Between a robot's upper arm and forearm we need a housing that turns on one axis and carries the next. The elbow axis runs along y through the datum. The forearm's roll axis points along x at z = 75.

The upper arm's ears stand 128 apart. On the left a reducer's output meets you at y = 44: pilot 52, eight M6 on 32, peak 96 Nm. Its fixed body, 70 mm across, stands round that output from y = 46 out to the ear. On the right a 65 mm bearing with its seal enters at y = -63, round a hollow journal for the wires. In front, the roll reducer's fixed face is at x = 52: pilot 62, twelve M3 on 54, and a grease hole at y = -25.5, level with the roll axis. Its 80 mm output turns, and the forearm begins at x = 87. The tool's load brings 52 Nm of bending to the fixed face. That reducer's motor, 44 square, hangs on a plate at x = 26, centred at z = 30, and reaches back to x = -46. Belt, plugs and motor must be reached for service; a cover will follow your shape. Two earth wires end here, each on an M4 screw of its own.

A steel nose, 11 wide, on the left ear at radius 57 ends the 260° of travel with 1.7 kN. Coolant, IP67; 2,000 a year.

Two reducers at right angles, a motor and wires share this room, so it is gravity die cast in A356 on a sand core, with 5 mm walls.

The body is 112 mm wide. Round bosses on both sides bring it to 126, which leaves 1 mm to each ear. Webs 8 mm thick carry the two reducers, and their screws go in from inside.

The roll reducer sits in a well 82 mm across, whose lower half is cast as a cradle with its own wall. A 5 mm rib under the cradle takes the forearm's bending down into the front without a solid lump of metal there. The two corners above, between well, sides and top, are solid: up to 28 mm thick as cast, beside 5 mm walls. They freeze last and would turn porous, so the die must feed each of them from a riser of its own.

The opening is cut at 42° across top and back. One cover then exposes belt, plugs and motor, and the core leaves the same way. The seam is milled flat for a gasket.

Four posts hold the motor's plate. On the left side two cast lugs, 9 mm wide at radius 57, meet the steel nose at either end of the travel.

The model, in build123d:

```python
"""Elbow housing."""

from collections import namedtuple
from math import acos, asin, atan2, cos, degrees, hypot, pi, radians, sin, tan
from build123d import *

ELBOW_RISE = 75
TRAVEL = {"J1": (-170, 170), "J2": (-60, 140), "J3": (-73, 187), "J4": (-190, 190), "J5": (-120, 120), "J6": (-360, 360)}
MIDDLE = (0, 0)
J4_AT = (0, ELBOW_RISE)
WALL = 5
LEAST_R = 2
DRAFT = tan(radians(1.2))
STOCK = 2
EAR_R = 52
EAR_IN = 64
ELBOW_HALF, ELBOW_FRONT, ELBOW_TOP, ELBOW_BOSS = 56, 86, 121, EAR_IN - 1
SEAM_X, SEAM_ANGLE = 48, 42
NOSE_R = 37
ELBOW_EARTHS = [(-30, 98), (30, 98)]
WEB = 8
PITCH = {2.5: 0.45, 3: 0.5, 4: 0.7, 5: 0.8, 6: 1, 8: 1.25, 10: 1.5}
CLEAR = {2.5: 2.9, 3: 3.4, 4: 4.5, 5: 5.5, 6: 6.6, 8: 9, 10: 11}
TIGHT = 0.015
LEAD_IN = 0.5
SEAT_STOCK, PLUG_LONG = 1.5, 5  # stock on cored screw seats; thread of the M5 grease plugs
BEARINGS = {"686": (6, 13, 5), "6800": (10, 19, 5), "6903": (17, 30, 7), "6805": (25, 37, 7), "6810": (50, 65, 7)}
Stub = namedtuple("Stub", "d long key key_long sunk bolt washer")  # a keyed shaft end, DIN 6885
STUB_14 = Stub(14, 12, 5, 10, 3, 5, 19)
STUB_8 = Stub(8, 6, 2, 5, 1.2, 3, 11)
Ring = namedtuple("Ring", "count circle screw start")  # a ring of screws
Cup = namedtuple("Cup", "long hub proud body flange flange_at race floor back flex mouth groove stub stub_at output fixing pilot")  # the cup: from floor to back
CUPS = {"J2": Cup(46, 64, 2, 86, 107, 36, 16, 16, 44, 62, 80, 85.5, STUB_14, 48, Ring(8, 42, 8, 0), Ring(8, 96, 5, 22.5), None),
        "J3": Cup(38, 52, 2, 70, 86, 28, 14, 14, 36, 52, 56, 64.5, STUB_14, 35.5, Ring(8, 32, 6, 0), Ring(8, 78, 4, 0), "6800"),
        "J5": Cup(17, 52, 1.5, 70, 66, 11, 11, 6.2, 19, 43, 47, 59.5, STUB_8, 14, Ring(6, 28, 3, 30), Ring(6, 53, 3, 0), "686"),
        "J6": Cup(19, 40, 0.5, 2 * NOSE_R - 1, 2 * NOSE_R, 10, 7, 7.5, 20.3, 43, 47, 53.5, STUB_8, 30.5, Ring(6, 13, 3, 0), Ring(6, 63, 3, 30), None)}
Hat = namedtuple("Hat", "long spline flange flange_at flex bore shaft tail groove output fixing")
HATS = {"J1": Hat(44, 85, 110, 20, 62, 29, 38, 20, 85.5, Ring(12, 102, 4, 15), Ring(16, 77, 4, 11.25)),
        "J4": Hat(36, 62, 80, 17, 44, 19, 25, 20, 64.5, Ring(12, 74, 3, 15), Ring(12, 54, 3, 15))}
HAT_PORT = {joint: -h.flex / 2 - 3.5 for joint, h in HATS.items()}  # the grease hole in the fixed face
J3_FACE = 44
J4_FACE = 52
J4_MOUNT = 26
SMALL_PLATE = 3
OVERRUN = 0.3
BLOCK_ANGLE = 25
BLOCK_WIDE = 11
LUG_AT = 57
LUG_R = 4.5
MARK_WIDE, MARK_DEEP, MARK_LONG = 3, 1, 5  # at zero a 3 mm key lies in both notches of a joint


def polar(r, angle, centre=MIDDLE):
    return centre[0] + r * cos(radians(angle)), centre[1] + r * sin(radians(angle))


def circle_of(count, d, start=0, centre=MIDDLE):
    return [polar(d / 2, start + 360 * k / count, centre) for k in range(count)]


def rounded(*corners):
    """The circles in the corners (u, v, radius) of a counter-clockwise polygon."""
    circles = []
    for k, (u, v, r) in enumerate(corners):
        here = Vector(u, v)
        a, b = ((Vector(*corners[j % len(corners)][:2]) - here).normalized() for j in (k - 1, k + 1))
        centre = here + (a + b) * (r / abs(a.cross(b).Z))
        circles.append((centre.X, centre.Y, r if a.cross(b).Z < 0 else -r))
    return circles


def oblong(us, vs, r):
    return rounded((us[0], vs[0], r), (us[1], vs[0], r), (us[1], vs[1], r), (us[0], vs[1], r))


ELBOW_SIDE = [(0, 0, EAR_R - 1), (ELBOW_FRONT - 6, 32, 10), (ELBOW_FRONT - 2, ELBOW_TOP - 5, 6), (18, ELBOW_TOP - 13, 14), (-48, 71, 14), (-70, 8, 9)]
SEAM = Plane((SEAM_X, 0, ELBOW_TOP), x_dir=(-cos(radians(SEAM_ANGLE)), 0, -sin(radians(SEAM_ANGLE))),
             z_dir=(-sin(radians(SEAM_ANGLE)), 0, cos(radians(SEAM_ANGLE))))


def point(axis, level, spot):
    """The point at a level along an axis; the spot holds the other two coordinates in the order x, y, z."""
    u, v = spot
    return Vector({"X": (level, u, v), "Y": (u, level, v), "Z": (u, v, level)}[axis])


def tangents(circles):
    """Direction of the outward normal on each straight run of a band round the circles, counter-clockwise."""
    return [atan2(b[1] - a[1], b[0] - a[0]) - acos((a[2] - b[2]) / hypot(b[0] - a[0], b[1] - a[1]))
            for a, b in zip(circles, circles[1:] + circles[:1])]


def band(circles, inset=0.0, axis="Z", level=0.0):
    """The outline of lines and arcs round circles (u, v, radius); a negative radius is a hollow corner."""
    normals, arcs = tangents(circles), []

    def rim(circle, angle):
        u, v, r = circle
        return point(axis, level, (u + (r - inset) * cos(angle), v + (r - inset) * sin(angle)))

    for k, circle in enumerate(circles):
        before, after = normals[k - 1], normals[k]
        turn = (after - before) % (2 * pi) - (2 * pi if circle[2] < 0 else 0)
        more = max(inset + LEAST_R - circle[2], 0) if circle[2] > LEAST_R else 0
        circle = (*polar(-more / cos(turn / 2), degrees(before + turn / 2), circle), circle[2] + more)
        arcs.append(Edge.make_three_point_arc(rim(circle, before), rim(circle, before + turn / 2), rim(circle, after)))
    return Wire([edge for a, b in zip(arcs, arcs[1:] + arcs[:1]) for edge in (a, Edge.make_line(a @ 1, b @ 0))])


def slab(axis, circles, *levels):
    """A solid along an axis through levels, each a coordinate or (coordinate, inset of the outline)."""
    levels = [level if isinstance(level, tuple) else (level, 0) for level in levels]
    return Solid.make_loft([band(circles, inset, axis, level) for level, inset in levels], ruled=True)


def parted(axis, circles, reach, inset=0.0):
    """A slab with draft to both sides of its parting plane."""
    return slab(axis, circles, (-reach, inset + reach * DRAFT), (0, inset), (reach, inset + reach * DRAFT))


def rod(axis, spot, d, start, end, end_d=None):
    """A cylinder or cone along an axis."""
    plane = Plane(point(axis, start, spot), z_dir=point(axis, end - start, MIDDLE))
    if end_d is None:
        return Solid.make_cylinder(d / 2, abs(end - start), plane)
    return Solid.make_cone(d / 2, end_d / 2, abs(end - start), plane)


def spun(profile, axis="Z", spot=MIDDLE, soften=0):
    """A profile of (radius, level) revolved about an axis; a core's corners are softened by a radius."""
    corners = [point(axis, level, (spot[0] - r, spot[1])) for r, level in profile]
    section = Face(Wire.make_polygon(corners))
    if soften:
        section = section.fillet_2d(soften, [section.vertices().sort_by_distance(corner)[0] for corner in corners[1:-1]])
    return Solid.revolve(section, 360, Axis(point(axis, 0, spot), point(axis, 1, MIDDLE)))


def sleeve(bore, d, start, end, axis="Z", spot=MIDDLE):
    return spun([(bore / 2, start), (d / 2, start), (d / 2, end), (bore / 2, end)], axis, spot)


def block(xs, ys, zs):
    return Solid.make_box(*(max(v) - min(v) for v in (xs, ys, zs)), Plane((min(xs), min(ys), min(zs))))


def swung(circles, angle):
    """An outline turned about the origin."""
    return [(*polar(hypot(u, v), degrees(atan2(v, u)) + angle), r) for u, v, r in circles]


def rim_at(shape, axis, level):
    """The edges that lie in a level."""
    k = "XYZ".index(axis)
    return [e for e in shape.edges() if all(abs(tuple(e @ t)[k] - level) < 1e-4 for t in (0, 0.3, 0.7))]


def eased(solid, radius, axis, *levels):
    return solid.fillet(radius, [e for level in levels for e in rim_at(solid, axis, level)])


def blend(builder, radius, *places):
    """Fillets the edges of a casting that pass nearest to the places, and those that run on from them."""
    edges = builder.edges()
    fillet([min(edges, key=lambda edge: edge.distance_to(place)) for place in places], radius)


def nearest(circles, inset, spot):
    found = band(circles, inset).closest_points(Vertex(*spot, 0))[0]
    return round(found.X, 1), round(found.Y, 1)


def lobe(circles, spot, r, reach=14):
    """A boss or notch round a screw that runs out through the outline."""
    u, v = nearest(circles, 0, spot)
    return [(*spot, r), (*polar(reach, degrees(atan2(v - spot[1], u - spot[0])), spot), r + 1)]


def spots_of(ring, centre=MIDDLE):
    return circle_of(ring.count, ring.circle, ring.start, centre)


def place(side, level, spot=MIDDLE):
    """A frame at a spot whose z points to a side such as "+Y"; its x runs along the spot's first coordinate."""
    way = point(side[1], 1 if side[0] == "+" else -1, MIDDLE)
    return Plane(point(side[1], level, spot), x_dir=point(side[1], 0, (1, 0)), z_dir=way).location


Cut = namedtuple("Cut", "kind side top floor d spots cored frame", defaults=([MIDDLE], 0, Location()))


def inward(side, level, depth):
    return level - depth if side[0] == "+" else level + depth


def faced(side, level, circles, cutter=20, passes=1):
    """A flat face: the cutter's centre follows the outline, and further passes lie inside it."""
    return Cut("face", side, inward(side, level, -4.5), level, cutter, circles, passes)


def pocket(side, top, floor, d, spots=(MIDDLE,), cored=0):
    return Cut("pocket", side, top, floor, d, spots, cored)


def seat(side, top, floor, d, spots=(MIDDLE,), cored=0):
    """A fine bore with a lead-in."""
    return Cut("seat", side, top, floor, d, spots, cored)


def drilled(side, top, depth, d, spots=(MIDDLE,)):
    return Cut("drill", side, top, inward(side, top, depth), d, spots)


def tapped(side, top, depth, d, spots=(MIDDLE,)):
    return Cut("tap", side, top, inward(side, top, depth), d, spots)


def mark(side, top, floor, *spots):
    """One of a joint's two zero notches."""
    return Cut("slot", side, top, floor, MARK_WIDE, spots)


def grease_port(name, side, level, deep, spot, proud=2.5):
    """Seat and thread for a grease plug, and the way from there to its room."""
    return {name + " seat": pocket(side, inward(side, level, -proud), level, 11, [spot]), name + " plug": tapped(side, level, PLUG_LONG + 2, 5, [spot]),
            name + " way": drilled(side, level, deep, 4, [spot])}


def cutter(cut):
    """What one feature takes away, about z, downward from its top."""
    r, depth, tip = cut.d / 2, abs(cut.top - cut.floor), tan(radians(20))
    if cut.kind == "tap":
        core, more = r - PITCH[cut.d] / 2, 2 * PITCH[cut.d]
        profile = [(r, 0), (r, -depth), (core, -depth), (core, -depth - more), (0, -depth - more - core * tip)]
    else:
        profile = {"pocket": [(r, 0), (r, -depth), (0, -depth)],
                   "seat": [(r + LEAD_IN, 0), (r, -LEAD_IN), (r, -depth), (0, -depth)],
                   "drill": [(r, 0), (r, -depth), (0, -depth - r * tip)],
                   "ream": [(r, 0), (r, -depth), (r - 0.1, -depth), (r - 0.1, -depth - 1), (0, -depth - 1 - (r - 0.1) * tip)],
                   "sink": [(r, 0), (0, -depth)]}[cut.kind]
    return spun([(0, 0), *profile])


def machine(cuts):
    """Takes the features out of the part that is being built."""
    for cut in cuts:
        if cut.kind == "face":
            tools = [slab(cut.side[1], cut.spots, (cut.floor, -cut.d / 2), (cut.top, -cut.d / 2))]
        elif cut.kind == "rebate":
            outer, inner = (slab(cut.side[1], cut.spots, (cut.floor, inset), (cut.top, inset)) for inset in (-cut.d / 2, cut.d / 2))
            tools = [outer.cut(inner)]
        elif cut.kind == "wall":
            tools = [slab(cut.side[1], cut.spots, cut.floor, cut.top)]
        elif cut.kind == "slot":
            tools = [slab(cut.side[1], [(*spot, cut.d / 2) for spot in cut.spots], cut.floor, cut.top)]
        elif cut.kind in ("spigot", "groove"):
            tools = [sleeve(cut.d, cut.cored, cut.floor, cut.top, cut.side[1], *cut.spots)]
        else:
            tools = [place(cut.side, cut.top, spot) * cutter(cut) for spot in cut.spots]
        add([cut.frame * tool for tool in tools], mode=Mode.SUBTRACT)


def elbow_shell():
    return eased(parted("Y", ELBOW_SIDE, ELBOW_HALF), 3, "Y", -ELBOW_HALF, ELBOW_HALF)


LUG_OFF = degrees(asin((BLOCK_WIDE / 2 + LUG_R) / LUG_AT)) + OVERRUN
LUG_ANGLES = [BLOCK_ANGLE - TRAVEL["J3"][0] + LUG_OFF, BLOCK_ANGLE - TRAVEL["J3"][1] - LUG_OFF]


def elbow_skin():
    with BuildPart() as skin:
        add(elbow_shell())
        add(SEAM * block((-50, 250), (-80, 80), (STOCK, 80)), mode=Mode.SUBTRACT)
        add(rod("Y", MIDDLE, 2 * EAR_R + 2, 0, ELBOW_BOSS + STOCK, 2 * EAR_R))
        add(rod("Y", MIDDLE, 2 * EAR_R + 2, 0, -ELBOW_BOSS - STOCK, 2 * EAR_R))
        blend(skin, LEAST_R, (0, -ELBOW_HALF, EAR_R), (0, ELBOW_HALF, EAR_R))
        add([slab("Y", swung([(EAR_R - 6, 0, LUG_R), (LUG_AT, 0, LUG_R)], angle), (ELBOW_HALF - 2, -0.1), (ELBOW_BOSS - 0.3, 0.1)) for angle in LUG_ANGLES])
    return skin.part


def casting(skin, room):
    with BuildPart() as rough:
        add(skin)
        add(room, mode=Mode.SUBTRACT)
    return rough.part


ELBOW_RIM = oblong((0, 168), (-ELBOW_HALF, ELBOW_HALF), 5)  # in the plane of the seam
ELBOW_SCREWS = [(u, side * y) for side in (-1, 1) for u, y in ((13, ELBOW_HALF - 5), (100, ELBOW_HALF - 5), (159, ELBOW_HALF / 2))]  # three pairs; the rear one lies nearer the middle
J4_PLATE_SCREWS = [(side * y, z) for side in (-1, 1) for y, z in ((28, 53), (34, 78))]
ELBOW_MOUNTS = [(28, 62), (65, 38), (57, 62), (53, 98)]
CRADLE_SIDE = [(46, 48.5, -6), (ELBOW_HALF + 4, 40, 3), (ELBOW_HALF + 4, ELBOW_TOP + 4, 3)]
J4_CRADLE = [(*J4_AT, HATS["J4"].flange / 2 + 1.5 + WALL), *CRADLE_SIDE, *[(-y, z, r) for y, z, r in CRADLE_SIDE[::-1]]]  # the wall round the reducer's well
ELBOW_CUTS = {
    "seam": faced("+Z", 0, ELBOW_RIM, 50)._replace(frame=SEAM.location),
    "cover": tapped("+Z", 0, 8, 4, ELBOW_SCREWS)._replace(frame=SEAM.location),
    "front": faced("+X", ELBOW_FRONT, oblong((-42, 42), (34, 110), 3), 63),
    "well": pocket("+X", ELBOW_FRONT, J4_FACE + 2, HATS["J4"].flange + 2, [J4_AT], 42),
    "seat": seat("+X", J4_FACE + 2, J4_FACE, HATS["J4"].spline, [J4_AT], 42),
    "J4": drilled("+X", J4_FACE, WEB + 1, CLEAR[3], spots_of(HATS["J4"].fixing, J4_AT)),
    "posts": pocket("-X", J4_MOUNT + SMALL_PLATE - STOCK, J4_MOUNT + SMALL_PLATE, 12, [*J4_PLATE_SCREWS, *ELBOW_EARTHS]),
    "plate and earth": tapped("-X", J4_MOUNT + SMALL_PLATE, 8, 4, [*J4_PLATE_SCREWS, *ELBOW_EARTHS]),
    "J4 screw seats": pocket("-X", J4_FACE - WEB - STOCK, J4_FACE - WEB, 6.5, spots_of(HATS["J4"].fixing, J4_AT)),
    "near boss": pocket("+Y", ELBOW_BOSS + STOCK, ELBOW_BOSS, 2 * EAR_R + 4, cored=72),
    "web": pocket("+Y", J3_FACE + 3, J3_FACE + 1.5, 72),
    "pilot": seat("+Y", J3_FACE + 1.5, J3_FACE, CUPS["J3"].hub),
    "J3": drilled("+Y", J3_FACE, WEB + 1, CLEAR[6], spots_of(CUPS["J3"].output)),
    "near mounts": tapped("+Y", ELBOW_HALF, 5, 4, ELBOW_MOUNTS),
    "blanked mount": tapped("+Y", ELBOW_HALF, 7, 5, [(80, 94)]),
    "far boss": pocket("-Y", -ELBOW_BOSS - STOCK, -ELBOW_BOSS, 2 * EAR_R + 4, cored=60),
    "bearing": seat("-Y", -ELBOW_BOSS, 12 - ELBOW_BOSS, BEARINGS["6810"][1] - TIGHT, cored=60),
    "J3 screw seats": pocket("-Y", J3_FACE - WEB - STOCK, J3_FACE - WEB, 11, spots_of(CUPS["J3"].output)),
    **grease_port("J4 grease", "-Y", 1 - ELBOW_HALF, ELBOW_HALF + HAT_PORT["J4"] - 0.5, (J4_FACE - WEB / 2, ELBOW_RISE)),
    "J4 grease riser": drilled("+X", J4_FACE, WEB / 2, 3, [(HAT_PORT["J4"], ELBOW_RISE)]),
    "J3 zero": mark("-Y", -ELBOW_BOSS, MARK_LONG - 1 - ELBOW_BOSS, *(polar(EAR_R + out, BLOCK_ANGLE) for out in (0.5, 2))),
    "J4 zero": mark("+Z", ELBOW_TOP + 2, ELBOW_TOP + 1 - MARK_DEEP, (ELBOW_FRONT - MARK_LONG, 0), (ELBOW_FRONT + 1, 0)),
    "top mounts": tapped("+Z", ELBOW_TOP + 1, 9, 4, [(58, -40), (58, 40)]),
}


def elbow_room():
    """The sand core: motor room, wells for the J3 and J4 reducers, and the cable bore."""
    back = J4_FACE - WEB
    with BuildPart() as room:
        inner = ELBOW_HALF - WALL
        faced_side = [(min(x, ELBOW_FRONT - r), z, r) for x, z, r in ELBOW_SIDE]
        add(eased(slab("Y", faced_side, (-inner, WALL), (inner, WALL)), 1.5, "Y", -inner, inner))
        add(eased(slab("X", J4_CRADLE, back, ELBOW_FRONT + 14), 3, "X", back), mode=Mode.SUBTRACT)
        add(slab("Z", oblong((back + 4, ELBOW_FRONT + 14), (-WALL / 2, WALL / 2), LEAST_R), -EAR_R, ELBOW_RISE), mode=Mode.SUBTRACT)  # a rib under the cradle
        add(rod("X", J4_AT, 64, back - SEAT_STOCK, back + 1, 67), mode=Mode.SUBTRACT)
        add([rod("Y", MIDDLE, 80, J3_FACE - WEB - SEAT_STOCK, 60, 86), rod("Y", MIDDLE, 76, -47, -60, 84)], mode=Mode.SUBTRACT)
        add([rod("Y", spot, 10, inner - 5, inner + 1, 14) for spot in ELBOW_MOUNTS[:2]], mode=Mode.SUBTRACT)
        add([SEAM * slab("Z", lobe(ELBOW_RIM, spot, 4.5), -13, 4) for spot in ELBOW_SCREWS], mode=Mode.SUBTRACT)
        add([rod("X", spot, 9, J4_MOUNT + SMALL_PLATE - STOCK, back + 1, 11) for spot in (*J4_PLATE_SCREWS, *ELBOW_EARTHS)], mode=Mode.SUBTRACT)
        add(spun([(0, back - 3), (21, back - 3), (21, J4_FACE + 4), (39, J4_FACE + 4), (39, 110), (0, 110)], "X", J4_AT, LEAST_R))
        add([rod("Y", MIDDLE, 73, J3_FACE + 3, 80, 75), spun([(0, -46), (34, -46), (30, -50), (30, -80), (0, -80)], "Y")])
    return room.part


with BuildPart() as elbow:
    add(casting(elbow_skin(), elbow_room()))
    machine(ELBOW_CUTS.values())

result = elbow.part
```
